The ladder frame of a 12.5 kg field robot has a side rail and an end member meeting at right angles in each corner. A single fixing through their flat flanges leaves the corner free to pivot. Design the piece that ties their upright walls together from inside.

Take as datum the vertical line where the two inner wall faces meet, at the level of the upper flange. Each wall is 2 mm thick and has one 4.1 mm hole, 13 mm from that line and 11 mm up. The lower wall ends 21 mm up. A fixing head 7 mm across and 2.4 mm high stands on the flange, centred 11 mm from one wall and 12 mm from the other.

When the robot is carried by its ends, a corner takes 31 N; allow 100 N for jolts. Dust and damp soil get in. We need four a year.

Two walls at 90 degrees, with one hole in each, call for a short length of standard angle. I saw it from 25 x 25 x 2 mm 6063-T6, drill it in a jig and anodise it against damp soil. No bending is needed.

It is 18 mm long. Centred on the holes, it runs from 2 to 20 mm above the flange, clear of the flange below and under the lower wall's edge at 21 mm. Its 2 mm legs pass behind the fixing head, which starts 7.5 mm from the nearer wall.

Each leg has one 4.1 mm hole, 13 mm from the heel, for a 4 mm rivet. At 100 N the rivet shears with 100 / 12.6 = 8 MPa and bears on the leg with 100 / (4 x 2) = 12.5 MPa. Strength doesn't set the section. The hole does: 25 mm legs leave 12 mm from its centre to the edge.

The two legs are alike, so one piece fits all four corners.

CAD program (FreeCAD, mm):

```python
"""Corner cleat. Its heel lies on the x axis, which stands upright in the frame; the origin, at mid-length, is 11 mm above the brief's datum."""

import FreeCAD as App
import Part
from FreeCAD import Vector

LEG = 25
WALL = 2
CLEAT_L = 18
RIVET_HOLE = 4.1
GAUGE = 13  # from an angle's heel to its line of rivets
Y = Vector(0, 1, 0)


def rivet_holes(xs, gauges):
    return [(x, gauge, RIVET_HOLE) for x in xs for gauge in gauges]


CLEAT = (LEG, CLEAT_L, rivet_holes([0], [GAUGE]), rivet_holes([0], [GAUGE]))


def angle_bar(leg, length, flat_holes, upright_holes):
    points = [(0, 0), (leg, 0), (leg, WALL), (WALL, WALL), (WALL, leg), (0, leg), (0, 0)]
    profile = Part.makePolygon([Vector(-length / 2, y, z) for y, z in points])
    bar = Part.Face(profile).extrude(Vector(length, 0, 0))
    for x, gauge, d in flat_holes:
        bar = bar.cut(Part.makeCylinder(d / 2, 2 * WALL, Vector(x, gauge, -WALL / 2)))
    for x, gauge, d in upright_holes:
        bar = bar.cut(Part.makeCylinder(d / 2, 2 * WALL, Vector(x, -WALL / 2, gauge), Y))
    return bar


result = angle_bar(*CLEAT)
Part.show(result)
```
